Two cameras look out through the front of a robot's body. They must sit well ahead of the upright panel that carries the electronics, and stay aimed while the robot brakes and crosses sills.

Datum: on the panel's front face, midway between four M4 threads at x = ±70, z = ±71.5 (mm).

- Depth camera: 90 x 24, 72 g, M3 threads at x = ±22.5, z = -64.5.
- Wide-angle camera: 55 g, M3 threads at x = ±17, 17 above and below z = 51.5.
- The flat backs of both lie 105 ahead of the panel, parallel to it.
- Each has a plug in the middle of its back that needs an 18 mm way. The leads come up from below.
- Neighbours on the panel leave x = -88 to 84 and z = -121 to 110.

Indoor use, 200 a year.

The cameras weigh only 127 g, but they stand 105 mm out, so stiffness counts for more than strength. A hat of 2 mm aluminium gives it: a front web, two legs back to the panel and two feet. It is laser-cut with all its holes and takes four bends of 2 mm inside radius.

The web is 112 mm wide, enough for the 90 mm depth camera, and the whole is 173 mm high, so one piece holds both cameras and fixes their places to each other. The feet reach x = ±80, inside the neighbours, and have 4.5 mm holes over the panel's threads.

The hat is open at top and bottom. The leads rise inside it and plug in through an 18 mm hole behind each camera. M3 screws go in from the same side, through 3.4 mm holes that allow a little adjustment.

CAD program (CadQuery, mm):

```python
"""Camera bracket, drawn where it sits in the robot: z is the height over the floor, and ahead is -y.

The brief's datum lies at x = 0, y = -42, z = 691.5.
"""

import cadquery as cq

SEAM_Y = -28
LENS_Z = 743
DEPTH_Z = 627
DEPTH_SCREWS = 45
CELL = 20
PANEL_Y = SEAM_Y - CELL / 2
PANEL_T = 4
BRACKET_W, BRACKET_FOOT, BRACKET_T, BRACKET_Y, BRACKET_ZS = 112, 24, 2, -147, (605, 778)
FRONT_CAMERA_PITCH = 34
PLUG_HOLE = 18
CLEAR = {3: 3.4, 4: 4.5, 5: 5.5, 6: 6.6}
SIDES = (-1, 1)


def four(x, y):
    return [(i * x, j * y) for j in SIDES for i in SIDES]


PANEL_FRONT = PANEL_Y - PANEL_T
BRACKET_HOLES = [(s * (BRACKET_W / 2 + 14), z) for s in SIDES for z in (BRACKET_ZS[0] + 15, BRACKET_ZS[1] - 15)]
DEPTH_HOLES = [(s * DEPTH_SCREWS / 2, DEPTH_Z) for s in SIDES]
FRONT_CAMERA_HOLES = [(x, LENS_Z + z) for x, z in four(FRONT_CAMERA_PITCH / 2, FRONT_CAMERA_PITCH / 2)]


def both_halves(*right):
    """One face of a symmetric section, from its right half listed from the tip in."""
    return [(-u, v) for u, v in right] + list(right[::-1])


def upright_edges(body, corners):
    """The upright edges at these corners of the section, on both sides of x = 0."""

    def at_corner(edge):
        c = edge.Center()
        return any(abs(abs(c.x) - x) < 0.01 and abs(c.y - y) < 0.01 for x, y in corners)

    return body.edges("|Z").filter(at_corner)


t = BRACKET_T
tip, outside, inside = BRACKET_W / 2 + BRACKET_FOOT, BRACKET_W / 2, BRACKET_W / 2 - t
back = both_halves((tip, PANEL_FRONT), (inside, PANEL_FRONT), (inside, BRACKET_Y + t))
front = both_halves((tip, PANEL_FRONT - t), (outside, PANEL_FRONT - t), (outside, BRACKET_Y))

bracket = (
    cq.Workplane("XY", origin=(0, 0, BRACKET_ZS[0]))
    .polyline(back + front[::-1])
    .close()
    .extrude(BRACKET_ZS[1] - BRACKET_ZS[0])
)

# the inside radius of the bends is one thickness
bracket = upright_edges(bracket, [(outside, PANEL_FRONT - t), (inside, BRACKET_Y + t)]).fillet(t)
bracket = upright_edges(bracket, [(inside, PANEL_FRONT), (outside, BRACKET_Y)]).fillet(2 * t)

bracket = (
    bracket.copyWorkplane(cq.Workplane("XZ", origin=(0, PANEL_FRONT - t, 0)))
    .pushPoints(BRACKET_HOLES)
    .hole(CLEAR[4], t)
)
bracket = (
    bracket.copyWorkplane(cq.Workplane("XZ", origin=(0, BRACKET_Y, 0)))
    .pushPoints(DEPTH_HOLES + FRONT_CAMERA_HOLES)
    .hole(CLEAR[3], t)
)
bracket = (
    bracket.copyWorkplane(cq.Workplane("XZ", origin=(0, BRACKET_Y, 0)))
    .pushPoints([(0, z) for z in (DEPTH_Z, LENS_Z)])
    .hole(PLUG_HOLE, t)  # for the plugs
)

result = bracket
```
